- Cross wall in a hollow lifting arm. It separates the open end at the column from the motor's space.
- Datum: the arm's centre line. The arm's two inner side plates are 174.3 mm apart; at this wall they reach 100 mm above and below the centre, with an opening from 60 mm below it to 60 above; the skins above and below lie 106 mm from the centre.
- Three cables, 10, 5 and 4 mm thick, pass between 45 and 71 mm to one side. As the arm swings through 70° they travel up and down over nearly its full height.
- A 92 mm fan draws the motor's cooling air through this wall.
- A cross bar lies against the wall's far face at the bottom, up to 96.5 mm below the centre.
- No drive load. Moist air.
- 120 a year.

The moving cables shape this wall. A grommet would hold them still and bend them at one point, so they get a window to swing in: 44 mm wide and 186 high, centred 60 mm off the middle. That leaves 7 mm beside the thick cable and 11 beside the thin one. Its corners are rounded to 15 mm. Left sharp from the laser, its edges would chafe a cable that sways by more than 7 mm, such as the motor's supply. So both edges are rounded to 0.5 mm all round the window before the wall is welded in.

The same window is the air inlet. At about 80 cm² it is larger than the fan's own opening, so it won't throttle it.

The window ends 93 mm below the centre, just above the cross bar. A strip of 12 mm stays at top and bottom, and one of 5 mm at the side.

With no load to carry, 1.9 mm sheet of 304 is enough. It is laser-cut to the full 174.3 mm for welding between the side plates, and stops 1 mm short of the skins. The welds lie at its four corners, 40 mm long each, above and below the plates' openings; between them the 5 mm strip stands free.

CAD program (OpenSCAD, mm):

```openscad
// Bulkhead. x runs across the arm. The cables swing freely in its window, and the fan draws air through it from the gap at the column, clear of the steam.

$fn = 96;

SKIN = 1.52;
WEB_T = 1.9;
PLATE = 6.35;
ARM_R = 107.5;
ARM_HALF = 95;
SPINE_OUT = ARM_HALF - SKIN;
SPINE_IN = SPINE_OUT - PLATE;
BULKHEAD_WAY = [60, 44, 186];  // centre in x, width, length
WAY_CORNER = 15;
WAY_ROUND = 0.5;  // on both edges of the window, so that a swaying cable doesn't chafe
ROUND_STEP = 90 / 8;
eps = 0.01;

module oblong(a, b, r) {
    offset(r = r) square([a - 2 * r, b - 2 * r], center = true);
}

// An oblong solid whose rim follows a convex profile of [radius at the corners, z].
module way(profile) {
    hull()
        for (x = [-1, 1], y = [-1, 1])
            translate([x * (BULKHEAD_WAY[1] / 2 - WAY_CORNER), y * (BULKHEAD_WAY[2] / 2 - WAY_CORNER), 0])
                rotate_extrude() polygon(profile);
}

// The window, centred on the web's middle plane, flaring out to both faces.
module window() {
    top = WEB_T / 2 + eps;
    function flare(a) = [WAY_CORNER + WAY_ROUND * (1 - cos(a)), WEB_T / 2 - WAY_ROUND * (1 - sin(a))];

    way([[0, -top], [WAY_CORNER, -top], [WAY_CORNER, top], [0, top]]);
    for (side = [0, 1])
        mirror([0, 0, side])
            for (k = [0 : 7]) {
                low = flare(k * ROUND_STEP);
                high = flare((k + 1) * ROUND_STEP);
                way([[0, low[1]], low, high, [high[0], top], [0, top]]);
            }
}

difference() {
    linear_extrude(WEB_T) oblong(2 * SPINE_IN, 2 * (ARM_R - SKIN - 1), 2);
    translate([BULKHEAD_WAY[0], 0, WEB_T / 2]) window();
}
```
